Behind the 0.8 mm sheet front of a power module, something must stiffen the area that carries a pull handle, a mains inlet and a fan. Measured from the case's lower left corner, the fan is 40 mm square, centred at x 50, z 20.25, with holes on a 32 mm square and a 38.4 bore. It seats on this part. At its two left holes, handle posts come through with 3.3 mm tails that must finish flush; at the right two, 4 mm screws pass. The inlet needs a 20 x 27.5 cut-out at x 13, z 17.8 and snaps behind a total thickness of 2 mm. Pulls are 80 N on the posts together and 50 N on the inlet. Free room is x 0.8 to 72, z 1.6 to 38.1, and z 0 to 40.5 between x 30.6 and 69.4. Make 20,000 a year.

The inlet's 2 mm less the 0.8 front leaves 1.2 mm. A plate of that thickness is 1.2³ / 0.8³ = 3.4 times as stiff as the front itself. I use S355 for its yield, stamped flat and zinc plated.

The air opening is an octagon 36.6 across. Its cut corners leave metal round the four holes: 2.4 mm between the 4.4 mm screw holes and the opening. The post holes are 3.4, countersunk at 90 degrees to 4.8 on the fan's side, so the tails can be riveted flush.

Between inlet and fan a web of 8.7 mm stays, and the posts pull right beside it. Round the fan the plate grows to 39.2 high, to back the fan's flange. Above and below the opening that still leaves strips of only 1.3 mm, about one thickness. They are the plate's weak spot and need care in the die.

CAD program (FreeCAD, mm):

```python
"""Face plate, lying flat: x and y are the case's x and z, and the z = 0 face is the fan's side."""

import FreeCAD as App
import Part
from FreeCAD import Vector

H = 40.5
M3_CLEAR = 3.4
PLATE_T, PLATE_X, PLATE_Z, PLATE_PAD = 1.2, (1.2, 70), (1.9, 37.6), (38.8, 39.2)
FAN_PITCH = 32
FAN_X, FAN_Z = 50, H / 2
FAN_CLEAR = 4.4
FAN_ROWS = (FAN_Z - FAN_PITCH / 2, FAN_Z + FAN_PITCH / 2)
POST_X, FAN_SCREW_X = FAN_X - FAN_PITCH / 2, FAN_X + FAN_PITCH / 2
GUARD_SIDE = [(7.2, 18.3), (11, 14.5), (11, 12.3)]
INLET_X, INLET_Z = 13, 17.8
INLET_CUT = (20, 27.5)
RIVET_HEAD = 4.8


def block(x, z, width, height):
    return Part.makeBox(width, height, PLATE_T, Vector(x - width / 2, z - height / 2, 0))


def upright_edges(shape):
    return [e for e in shape.Edges if abs(e.Vertexes[0].Z - e.Vertexes[-1].Z) > 1e-6]


def plate_outline():
    (x0, x1), (z0, z1) = PLATE_X, PLATE_Z
    pad = block(FAN_X, FAN_Z, *PLATE_PAD)
    pad = pad.makeFillet(2, upright_edges(pad))
    plate = block((x0 + x1) / 2, (z0 + z1) / 2, x1 - x0, z1 - z0)
    return plate.fuse(pad).removeSplitter()


def plate_opening():
    corner, flat = GUARD_SIDE[0]
    opening = block(FAN_X, FAN_Z, 2 * flat, 2 * flat)
    return opening.makeChamfer(flat - corner, upright_edges(opening))


inlet = block(INLET_X, INLET_Z, *INLET_CUT)
inlet = inlet.makeFillet(1, upright_edges(inlet))
fan_screws = [Part.makeCylinder(FAN_CLEAR / 2, PLATE_T, Vector(FAN_SCREW_X, z, 0)) for z in FAN_ROWS]

plate = plate_outline().cut(plate_opening()).cut(inlet)
for screw in fan_screws:
    plate = plate.cut(screw)

# rivet heads sink into the z = 0 face
for z in FAN_ROWS:
    post = Vector(POST_X, z, 0)
    plate = plate.cut(Part.makeCylinder(M3_CLEAR / 2, PLATE_T, post))
    plate = plate.cut(Part.makeCone(RIVET_HEAD / 2, 0, RIVET_HEAD / 2, post))

result = plate
Part.show(result)
```
